A robot's elbow is driven by a chain wheel that slips when someone leans on the forearm. The hub is the joint's axle and the core of that clutch; 40 a year.

Distances are from the chain's plane, outward positive:
- Plain bushes, bore 10, lie from 24 to 31 on both sides.
- The chain wheel, bore 44, from −4 to 4, turns on the hub when it slips.
- A 1 mm friction lining lies on each side of it. The pair may wear 0.6 mm in all.
- Forearm links with 18.3 mm bores press on the linings from −5 and 5. Four M4 screws on a 36 mm circle pull them together, with 870 N each.
- The inner link must stay fixed to the hub after a slip.
- A magnet, 6 × 3 mm, ends at 30 and faces an angle sensor.
- Chain pull at slip: up to 860 N.

Chain pull and clutch both act on the middle, so I make axle and core one turned piece of 7075 aluminium, anodised because the chain wheel and bushes rub on it.

The middle flange is 43.9 mm across, 0.1 mm under the wheel's bore. It runs from −5 to 4.4. The inner link therefore seats on it and is clamped there, while the outer link stands 0.6 mm clear and keeps pressing until the linings have worn by that much.

Four M4 threads go right through the flange, so the clutch screws can be set in the hub and then locked by nuts behind the inner link.

The 18 mm shoulders centre the links and end 0.3 mm short of each bush. The journals are 9.95 mm. Each takes half the pull, 430 N, about 3.3 mm from its root: some 15 MPa. The outer one has a 6.1 mm pocket, 3 mm deep, for the magnet.

CAD program (CadQuery, mm):

```python
"""Elbow hub. Its two journals are the elbow's axle. The clutch's screws are set in its threads; their nuts lock them and clamp the inner link to it, so the sensor reads true after a slip"""

import cadquery as cq

JOURNAL_D = 9.95
MAGNET_D, MAGNET_H = 6, 3
SPINE_T = 10
LINK_PCD = 36
CLUTCH_BORE = 44
LINING_WEAR = 0.6
HUB_L = 60
SHOULDER_D, SHOULDER_L = 18, 47.4
EDGE = 0.4

journals = cq.Workplane("XY").cylinder(HUB_L, JOURNAL_D / 2).edges("%CIRCLE").chamfer(EDGE)
shoulders = cq.Workplane("XY").cylinder(SHOULDER_L, SHOULDER_D / 2).edges("%CIRCLE").chamfer(EDGE)
flange = (
    cq.Workplane("XY", origin=(0, 0, -SPINE_T / 2))
    .circle((CLUTCH_BORE - 0.1) / 2)
    .extrude(SPINE_T - LINING_WEAR)
    .edges("%CIRCLE")
    .chamfer(EDGE)
)

link_bolts = (
    cq.Workplane("XY")
    .polarArray(LINK_PCD / 2, 45, 360, 4)
    .circle(2)
    .extrude(SPINE_T, both=True)
)
magnet = (
    cq.Workplane("XY", origin=(0, 0, HUB_L / 2))
    .circle((MAGNET_D + 0.1) / 2)
    .extrude(-MAGNET_H)
)

# The bolt holes run in the flange and graze the shoulders' side
hub = journals.union(shoulders).union(flange).cut(link_bolts).cut(magnet)

result = hub
```
